An operator turns an M10 screw by hand to bring a tailstock's point up to the work, with about 0.5 N m. Design what the hand holds. It goes on the screw's plain threaded end and is backed by an M10 nut; an M4 set screw 16 mm long should also hold it. Beyond the nut there are 16 mm before a moving frame passes, with the tailstock at the outer end of its slots; from there the screw can be wound 17 mm out and 17.6 mm in. Set at the middle one of its three heights, the frame also carries bolts 24 mm above the screw's axis, whose ends pass 9 mm further in. The axis lies 53 mm above the machine's table and 38 mm above the tailstock's foot, whose edge is 3.5 mm inward of the nut's outer face. The place is dusty, and 300 are needed a year.

With 16 mm of room, the wheel has to be flat. I cut a disc 15 mm thick from PVC sheet on the router, which leaves 1 mm to the frame and needs no mould. That 1 mm is lost when the screw is wound back, by 1.5 mm a turn: wound right out, the wheel stands 16 mm in the frame's path. At the frame's middle height, its bolt ends pass 9 mm further in and below the top of the rim, so they would hit the wheel even before it is wound back. No wheel can cure the winding back, as the screw's own end gets into the frame's path too. A wheel 36 mm across would pass below the bolts, but it would take 28 N at the rim instead of 20 N, so I keep to 50 mm. So I ask the table's designer to end the tailstock's slots 26 mm further in, 17 mm for the screw and 9 mm for the bolts, which keeps the 1 mm and makes the longest work 26 mm shorter. Even then the frame can catch fingers on the rim, so the wheel may be turned only with the drives cut by the stop button. A ring-shaped label on its outer face says "Press STOP before turning"; it is 40 mm across, to stay below the bolts.

At 50 mm across, 0.5 N m takes 20 N at the rim, easy for finger and thumb, and 28 mm stays free above the table for the fingers. Wound in over the tailstock's foot, the wheel has only 13 mm free below it, so there it is held by its top and sides.

The middle is tapped M10 right through, so the nut can be locked against its face. That holds it axially and against most turning. A radial M4 hole, half way through the thickness, runs from the rim to the centre for the set screw. With its tip on the thread, the 16 mm screw ends 4 mm below the rim, where it can't scratch a hand. The rim is left smooth, with no grips for dust to fill.

The model, in CadQuery:

```python
"""Handwheel."""

import cadquery as cq

PLATE = 15  # rigid PVC sheet of the frame
CENTRE_D = 10
HANDWHEEL_D = 50

wheel = (
    cq.Workplane("XY")
    .circle(HANDWHEEL_D / 2)
    .circle(CENTRE_D / 2)
    .extrude(PLATE)
)
set_screw = (
    cq.Workplane("YZ", origin=(0, 0, PLATE / 2))
    .circle(4 / 2)
    .extrude(HANDWHEEL_D)
)
wheel = wheel.cut(set_screw)  # for its set screw

result = wheel
```
